This housing holds the stator of a 1,500 W track motor, joins it to a gear case and gets rid of its heat, about 200 W, in still outdoor air. Grip must not be lost when it is hot.

Distances count from the end shield's face. The gear case's face is at 87 mm.
- The shield has a spigot of 103.76 mm diameter, 3 mm long; the gear case has one of the same diameter, 10 mm long.
- The steel stator is 104 mm in diameter and lies from 13 to 67 mm. It has a dimple in its side, 5.1 mm wide and 2.5 mm deep, at 40 mm and midway between two tie screws. Its end windings, 99 mm across, stand out 8 mm at each end.
- Four M5 tie screws run the whole length outside the stator, on a radius of 57.2 mm, 90 degrees apart.

Peak torque on the stator is 16 N m. Free space reaches 75 mm from the axis, but on one side only 65 mm in the last 12 mm before the gear case. Output: 600 a year.

The fins are the same along all but the last 15 mm, so an extruded 6063-T6 profile gives them for nothing but a die. It is sawn a little too long, faced to 87 mm at both ends, bored, and turned down outside over those 15 mm.

Twenty-eight fins bring the outside surface to 0.105 m². All but one are 17.5 mm high and reach 72 mm from the axis, which leaves 3 mm for a cowl. Fins only 7.5 mm high would have 0.063 m², and the end shield's rim, 129 mm across, and the gear case, 127 mm, would stand out past them and shut the grooves at both ends. The high fins let air in over the rim. In the last 15 mm before the gear case they are turned down to 126 mm, which clears the narrow side and lets the air out sideways. Four wider grooves let the tie screws pass between the fins.

That is not enough for 200 W without a fan: still air takes about 10 W per m² and degree, so at 70 degrees of warming the shell sheds 0.105 × 10 × 70 = 74 W (the low fins, 44 W), and the gear case and end shield can't be counted on for the rest. It takes 200 / (0.105 × 70) = 27 W per m² and degree. Air at 5 m/s along the 87 mm gives about 3.9 × √(5 / 0.087) = 30; the low fins would need 45, and so 12 m/s.

The end shield's designer is therefore asked for a cowl and a fan. The cowl is a tube, 145 mm inside and at most 150 mm outside, that reaches from over the rim to 15 mm before the gear case. The fan must blow 5 m/s through 4,500 mm² of grooves, which is 0.023 m³/s, against about 100 Pa, since the way in over the rim is only half as wide. There is room for it in front of the motor. Until the motor has both, it misses the 200 W, and whether they are enough must be tested.

The bore is 103.92 mm, so the stator is shrunk in with 0.08 mm. Aluminium grows faster than steel: the grip is gone after 0.08 / (11 × 10⁻⁶ × 104) = 70 degrees of warming. A 5 mm hole for a set screw therefore meets the stator's dimple, through one fin that is made wide enough for the thread, and left 7.5 mm high to keep the thread short.

A 101 mm step at 67 mm stops the stator when it is dropped into the hot shell. Beyond it the bore opens to 103.92 mm again for the gear case's spigot.

The model, in CadQuery:

```python
"""Motor shell."""

from math import cos, radians, sin
import cadquery as cq

motor_face = -47
motor_spigot_h = 10
stator_d = 104
shrink_fit = 0.08
stator_stop_d = 101
shell_len, shell_bore, shell_root_r, shell_r, shell_fins = 87, stator_d - shrink_fit, 54.5, 62, 28
fin_r, outlet_r, outlet_len = 72, 63, 15  # the high fins, and where they are turned down to let the cooling air out
shell_end = motor_face - shell_len
stack_z = -121
stack_len = 54


def polar(r, angle):
    return r * cos(radians(angle)), r * sin(radians(angle))


def revolved(points):
    """Revolves a half section of (radius, z) about z."""
    return cq.Workplane("XZ").polyline(points).close().revolve(360, (0, 0, 0), (0, 1, 0))


def stepped(rows, edge=0.5, bore=False):
    """The profile of rows of (diameter, from, to), with every outer corner chamfered."""
    out, points = -1 if bore else 1, []
    for k, (d, z0, z1) in enumerate(rows):
        for z, other, way in ((z0, k - 1, 1), (z1, k + 1, -1)):
            step = out * (d - rows[other][0]) / 2 if 0 <= other < len(rows) else 2 * edge
            c = edge if step > 1.5 * edge else 0
            points += [(d / 2 - out * c, z), (d / 2, z + way * c)][::way] if c else [(d / 2, z)]
    return points


def shell_section():
    """Seven fins to a quarter, with a wider groove between the quarters for each tie screw; the fin on +x is low, and wide enough for the stator's screw."""
    points, per = [], shell_fins // 4
    for quarter in range(4):
        for k in range(per):
            middle = 90 * quarter + (k - (per - 1) / 2) * 12.4
            wider, tip = (0, fin_r) if middle else (3.5, shell_r)
            points += [polar(r, middle + a + wider * a / abs(a)) for r, a in ((shell_root_r, -2.6), (tip - 0.6, -1.9), (tip, -1.2), (tip, 1.2), (tip - 0.6, 1.9), (shell_root_r, 2.6))]
    return points


stator_stop, stator_screw_z = stack_z + stack_len - shell_end, stack_z + stack_len / 2 - shell_end
shell_rows = [(shell_bore, 0, stator_stop), (stator_stop_d, stator_stop, shell_len - motor_spigot_h - 0.5), (shell_bore, shell_len - motor_spigot_h - 0.5, shell_len)]

outlet = revolved([(outlet_r, shell_len - outlet_len), (fin_r + 1, shell_len - outlet_len), (fin_r + 1, shell_len + 1), (outlet_r, shell_len + 1)])
bore = revolved([(0, 0), *stepped(shell_rows, 0.5, True), (0, shell_len)])
stator_screw = cq.Workplane("YZ", origin=(0, 0, stator_screw_z)).circle(5 / 2).extrude(shell_r + 1)

result = (
    cq.Workplane("XY")
    .polyline(shell_section())
    .close()
    .extrude(shell_len)
    .cut(outlet)
    .cut(bore)
    .cut(stator_screw)
)
```
